If the control fails, a robot's turning column must be caught just beyond its working range by something that stands in the fixed base. It may be spoiled by the blow, but must then be replaceable.

- Energy: 2.1 kJ, from either side.
- Place: upright, 253 mm from the turning axis, in an iron boss with 65 mm of depth for a seat. The boss's top face is the datum.
- A lug on the column comes round, 82 mm wide at its root. Its lower edge is 67 mm above the datum, and its flanks lean 1.5°, so that it narrows downward.
- No contact while the column turns up to 165° either way from its middle position, in which the lug is on the far side of the axis.
- Free space from the middle of the place: 20 mm inward, to the column's turning skirt, 21 mm outward, about 60 mm to each side. The column's underside passes 97 mm above the datum, and a cam ring round the column, 257 to 267 mm from the axis, 89 mm above it.
- A drift can push from below through a 16 mm hole.
- 400 a year.

A stop that stays elastic would need a very large force to absorb 2.1 kJ, so this one is meant to bend. It is a plain round pin turned from tempered 42CrMo4, which yields at about 750 MPa and still stretches.

At 36 mm diameter its full plastic moment is 36³/6 × 750 = 5.8 kN m. Once the pin leans more than the lug's 1.5°, it is pushed by the lug's lower edge, 67 mm up, with 87 kN. Bending through 21° takes 5.8 kN m × 0.37 = 2.1 kJ, and there is room for that swing.

The diameter also sets the angle of contact: (41 + 18)/253 is the sine of about 13.5°, so the lug arrives near 166°.

The pin is 151 mm long: 65 mm in its seat and 86 mm above, 11 mm under the column and 3 mm under its cam ring. It is ground 0.07 mm oversize for a press fit. Both ends are bevelled. A bent pin is driven out from below, once the column has been lifted off, because 97 mm of height are too few for it.

CAD program (FreeCAD, mm):

```python
"""Stop pin, upright on its own axis. The boss's top face, the datum, lies at z = 125."""

import FreeCAD as App
import Part
from FreeCAD import Vector

HEAVY = 0.07  # press-fit interference of a pin, tube or ring of 36 and more in a casting
LEAD_IN = 0.5

STOP_D = 36
STOP_SEAT = (125, 60)
STOP_TOP = 211

pin = Part.makeCylinder((STOP_D + HEAVY) / 2, STOP_TOP - STOP_SEAT[1], Vector(0, 0, STOP_SEAT[1]))

# Every outer corner has a lead-in.
rims = [e for e in pin.Edges if isinstance(e.Curve, Part.Circle)]
result = pin.makeChamfer(LEAD_IN, rims)
Part.show(result)
```
